Wanted: the fixed housing for a camera gimbal's roll motor, hung from two flat plates under a drone's nose.

Datum: the roll axis, and the motor's output face at y = 0, y aft.

The motor is 28 mm across and 17 mm long. Its front 7 mm turn. Its back takes four M2 screws on a 14 mm circle, at 45 degrees to level, and has a 7 mm bore for leads that go on aft. The two plates lie with their undersides 3 mm below the axis and their inner edges at x = ±18.2. Each is held by M2 screws from above at x = ±21.8, y = 9.5 and 16.

A 2.5 mm pin on the turning yoke stands 15.6 mm to starboard of the axis and reaches back to y = 9. The housing must stop it 42 degrees either way, so that the leads aren't torn with the power off.

About 0.2 kg hangs ahead of the motor, centred some 68 mm from its back face. Allow 5 g. The motor's peak torque is 0.12 N m. 100 a year.

The housing has to hold the motor square, and its threads carry the whole camera. I mill it from 6061; at 100 a year that beats any casting tool.

It is a cup 32 mm across and 14 mm long, from y = 6 to 20. The last 2 mm of its bore, at 28.1 mm, centre the fixed end of the motor. Ahead of that the bore opens to 29 mm, so the turning part runs 0.5 mm clear. The 3 mm floor takes the four screws and the 7 mm lead hole.

Two ears, 5 mm thick, reach out to x = ±25 with their tops 3 mm below the axis. At 5 g the moment is 0.2 x 49 x 0.068 = 0.67 N m. Over 6.5 mm of screw pitch and two sides that is about 50 N a screw, and M2 has 5 mm of thread.

The stop is a curved slot, 3 mm wide and 3.5 mm deep, cut in the front rim. It spans 41 degrees each way, and the pin's play makes 42.

The model, in CadQuery:

```python
"""Roll housing. The origin lies on the roll axis, 51.5 mm ahead of the motor's output face: the brief's y = 0 is y = 51.5 here. X is to port, Z up."""

import math
import cadquery as cq

CLEAR = {2: 2.4, 2.5: 2.9, 3: 3.4}
CABLE_BUSH = (7, 6, 3)
GIMBAL_Z = 61
PITCH_Y = -187
GM_D = 28
ROLL_L = 17
GM_BORE = CABLE_BUSH[0]
GM_PCD = 14
YOKE_Y = -135.5
HOUSING_D, HOUSING_BORE, HOUSING_L, HOUSING_FLOOR, HOUSING_EAR, HOUSING_EAR_T = 32, 29, 11, 3, 25, 5
ROLL_PIN_R = 15.6
ROLL_SLOT_W = 3
ROLL_SLOT_DEEP = 3.5
ROLL_SLOT_ANGLE = 41
HOUSING_SCREW_X, HOUSING_SCREW_Y = 21.8, (-126, -119.5)
FRAME_T = 3
FRAME_Z = 47
DAMPER_H = 8
FLOAT_Z = FRAME_Z + FRAME_T + DAMPER_H


def sin(a):
    return math.sin(math.radians(a))


def cos(a):
    return math.cos(math.radians(a))


def polar(r, a):
    return r * cos(a), r * sin(a)


ROLL_FACE = YOKE_Y - PITCH_Y  # the roll motor's output face
FLOAT_BOLTS = [(HOUSING_SCREW_X, y) for y in HOUSING_SCREW_Y]
HOUSING_BACK = ROLL_FACE + ROLL_L + HOUSING_FLOOR
HOUSING_FRONT = HOUSING_BACK - HOUSING_FLOOR - HOUSING_L
EAR_TOP = FLOAT_Z - GIMBAL_Z
HOUSING_BOLTS = [(side * x, y - PITCH_Y) for side in (1, -1) for x, y in FLOAT_BOLTS]

floor = ROLL_FACE + ROLL_L
length = HOUSING_BACK - HOUSING_FRONT
front = cq.Workplane("XZ", origin=(0, HOUSING_FRONT, 0))  # negative depths run aft

# Round body with an ear on each side
r = HOUSING_D / 2
ear_bottom = EAR_TOP - HOUSING_EAR_T
x_top = math.sqrt(r**2 - EAR_TOP**2)
x_bottom = math.sqrt(r**2 - ear_bottom**2)
body = (
    front.moveTo(x_top, EAR_TOP)
    .threePointArc((0, r), (-x_top, EAR_TOP))
    .lineTo(-HOUSING_EAR, EAR_TOP)
    .lineTo(-HOUSING_EAR, ear_bottom)
    .lineTo(-x_bottom, ear_bottom)
    .threePointArc((0, -r), (x_bottom, ear_bottom))
    .lineTo(HOUSING_EAR, ear_bottom)
    .lineTo(HOUSING_EAR, EAR_TOP)
    .close()
    .extrude(-length)
    .edges("|Y")
    .edges(
        cq.selectors.BoxSelector(
            (1 - HOUSING_EAR, HOUSING_FRONT, ear_bottom - 0.1),
            (HOUSING_EAR - 1, HOUSING_BACK, EAR_TOP + 0.1),
        )
    )
    .fillet(2.1)
)

# The way of the yoke's stop pin
slot_in, slot_out = ROLL_PIN_R - ROLL_SLOT_W / 2, ROLL_PIN_R + ROLL_SLOT_W / 2
slot_start, slot_end = 180 - ROLL_SLOT_ANGLE, 180 + ROLL_SLOT_ANGLE
roll_slot = (
    front.moveTo(*polar(slot_out, slot_start))
    .threePointArc(polar(slot_out, 180), polar(slot_out, slot_end))
    .tangentArcPoint(polar(slot_in, slot_end), relative=False)
    .threePointArc(polar(slot_in, 180), polar(slot_in, slot_start))
    .tangentArcPoint(polar(slot_out, slot_start), relative=False)
    .close()
    .extrude(-ROLL_SLOT_DEEP)
)

result = (
    body.cut(front.circle(HOUSING_BORE / 2).extrude(HOUSING_FRONT - (floor - 2)))
    .cut(front.circle((GM_D + 0.1) / 2).extrude(HOUSING_FRONT - floor))  # pilot of the motor
    .cut(roll_slot)
    .cut(front.circle(GM_BORE / 2).extrude(-length))
    .cut(front.polarArray(GM_PCD / 2, 45, 360, 4).circle(CLEAR[2] / 2).extrude(-length))
    .cut(
        cq.Workplane("XY", origin=(0, 0, EAR_TOP))
        .pushPoints(HOUSING_BOLTS)
        .circle(2 / 2)
        .extrude(-HOUSING_EAR_T)
    )  # M2
)
```
